- First gear on the motors of a toy car: four wheel drives and one launcher.
- Shaft: 2.00 mm, knurled, 9.5 mm long from the motor's face; a bearing boss covers the first 1.6 mm.
- Mating wheel: 36 teeth, module 0.5, 20 degrees, profile shift -0.3, tip radius 9.35 mm, root radius 8.23 mm, centre distance 11.5 mm.
- The wheel's 3 mm face starts 2.7 mm from the motor's face in the wheel drives, and 5.6 mm in the launcher.
- Up to 13,000 rpm, both ways; 8.2 mN m at stall.
- Greased, in a closed case.
- 300,000 a year.

The centre distance leaves 2 x 11.5 / 0.5 - 36 = 10 teeth. So few teeth would be badly undercut, so I shift the profile by +0.3, which balances the wheel's -0.3. The tips are cut back to 0.85 of the module above the shifted line. That keeps a land of about 0.3 mm on each tooth and 0.2 mm of clearance in the wheel's root.

Stall puts 8.2 / 2.5 = 3.3 N on a tooth, which acetal carries easily. It also runs quietly with little grease, and moulds to size at this volume.

The bore is 1.95 mm, a press on the knurled shaft, with about 1 mm of wall left under the teeth. At 4 mm long, the gear overlaps the wheel by 0.5 mm at each end, so the press depth is not critical. It clears the motor's boss and stays fully on the shaft in both places.

CAD program (OpenSCAD, mm):

```openscad
// Pinion.

$fn = 96;
eps = 0.01;

PINION_BORE = 1.95;
PINION = [0.5, 10, 0.3];  // module, teeth, profile shift
PRESSURE_ANGLE = 20;
PINION_FACE = 4;
FLANK_STEPS = 12;

function polar(radius, angle) = radius * [cos(angle), sin(angle)];

function degrees(radians) = radians * 180 / PI;

// Centre of the circle through three points.
function arc_centre(p, q, r) =
    let (b = q - p, c = r - p, bb = b * b, cc = c * c)
    p + [c.y * bb - b.y * cc, b.x * cc - c.x * bb] / (2 * cross(b, c));

// Points of the short arc from p through q to r.
function arc(p, q, r, steps) =
    let (
        centre = arc_centre(p, q, r),
        u = p - centre,
        v = r - centre,
        start = atan2(u.y, u.x),
        sweep = atan2(cross(u, v), u * v)
    )
    [for (i = [0 : steps]) centre + polar(norm(u), start + sweep * i / steps)];

// Involute teeth with one tooth on +x.
module gear_outline(gear) {
    m = gear[0];
    count = gear[1];
    shift = gear[2];
    pitch_r = m * count / 2;
    base_r = pitch_r * cos(PRESSURE_ANGLE);
    root_r = pitch_r + m * (shift - 1.25);
    tip_r = pitch_r + m * (shift + 0.85);
    thickness = m * (PI / 2 + 2 * shift * tan(PRESSURE_ANGLE));

    // Half the tooth's angle at radius r.
    function half(r) =
        let (angle = acos(min(base_r / r, 1)))
        degrees(thickness / 2 / pitch_r + tan(PRESSURE_ANGLE) - tan(angle))
            - PRESSURE_ANGLE + angle;

    middle_r = (base_r + tip_r) / 2;
    flank = arc(
        polar(base_r, half(base_r)),
        polar(middle_r, half(middle_r)),
        polar(tip_r, half(tip_r)),
        FLANK_STEPS
    );

    circle(r = root_r);
    // Below the base circle the flanks run straight toward the centre.
    for (k = [0 : count - 1])
        rotate(k * 360 / count)
            polygon(concat(
                [[0, 0]],
                [for (p = flank) [p.x, -p.y]],
                [for (i = [FLANK_STEPS : -1 : 0]) flank[i]]
            ));
}

difference() {
    linear_extrude(height = PINION_FACE)
        gear_outline(PINION);
    translate([0, 0, -eps])
        cylinder(d = PINION_BORE, h = PINION_FACE + 2 * eps);
}
```
